- Job: leads shielding gas round the contact tip of an air-cooled 350 A robotic welding torch and keeps spatter off it.
- Datum: front face of the insulated carrier behind it. The carrier has an M18 × 1 outside thread, 10 mm long, which ends at a Ø20.5 shoulder.
- A ceramic gas ring stands in front of that face: a flange Ø16.8 × 2.7, then a Ø13.6 body up to 18 mm ahead. The nozzle must trap the flange and never squeeze it.
- The contact tip, Ø8, ends 47 mm ahead and should stand a few millimetres clear of the nozzle for short arcs.
- Room: Ø25, for access to joints.
- Load: 45 N sideways, 39 mm ahead of the datum.
- Surroundings: arc heat and spatter. The operator removes it by hand for cleaning.
- 1,500 a year.

Heat and spatter decide the material. I turn the nozzle from thick copper tube, which spreads the arc's heat, and chrome it so that spatter finds less hold. It is Ø21 and 54 mm long, so its mouth ends 3 mm behind the tip. The 16 mm bore leaves 2.5 mm of wall at the mouth and 1.2 mm of gas gap round the ceramic body.

The M18 × 1 thread takes the last 10 mm, and the rear face seats on the carrier's shoulder. Ahead of the thread, a Ø18.3 pocket 3 mm long holds the 2.7 mm flange with 0.3 mm of play. A straight knurl, 15 mm long, gives the hand its grip.

The wall is thinnest there, about 1.1 mm between knurl and pocket. The side load puts 45 N × 39 mm = 1.8 N m on it, which is only about 6 MPa.

The model, in CadQuery:

```python
"""Nozzle, along X with its mouth at x = 0; the brief's datum, the carrier's front face, lies at x = 44, and ahead is toward -X."""

import cadquery as cq

M18F = (18, 1)
NOZZLE_D, NOZZLE_L, NOZZLE_BORE = 21, 54, 16
KNURL_FROM, KNURL_TO, KNURL_RUN_OUT, KNURL_TEETH, KNURL_DEPTH = 38, 53, 0.8, 66, 0.25
NOZZLE_THREAD_L = 10  # short, but stronger than the thin wall round it
ORIFICE_FLANGE = 3
INSULATOR_AT = NOZZLE_L - NOZZLE_THREAD_L

shoulder = INSULATOR_AT - ORIFICE_FLANGE
outer_r, thread_r, bore_r = NOZZLE_D / 2, M18F[0] / 2, NOZZLE_BORE / 2

# half section, with its chamfers
nozzle = (
    cq.Workplane("XY")
    .polyline([
        (0, outer_r - 1), (1, outer_r),
        (KNURL_FROM - KNURL_RUN_OUT, outer_r), (KNURL_FROM - KNURL_RUN_OUT, outer_r - 0.25),
        (KNURL_FROM, outer_r - 0.25), (KNURL_FROM, outer_r),
        (NOZZLE_L - 0.6, outer_r), (NOZZLE_L, outer_r - 0.6),
        (NOZZLE_L, thread_r + 0.2), (NOZZLE_L - 0.2, thread_r),
        (INSULATOR_AT, thread_r), (INSULATOR_AT, thread_r + 0.15),
        (shoulder, thread_r + 0.15), (shoulder, bore_r),
        (0.3, bore_r), (0, bore_r + 0.3),
    ])
    .close()
    .revolve(360, (0, 0, 0), (1, 0, 0))
)

# straight knurl
knurl = (
    cq.Workplane("YZ", origin=(KNURL_FROM, 0, 0))
    .polarArray(NOZZLE_D / 2, 0, 360, KNURL_TEETH)
    .polygon(4, 2 * KNURL_DEPTH)
    .extrude(KNURL_TO - KNURL_FROM)
)

result = nozzle.cut(knurl)
```
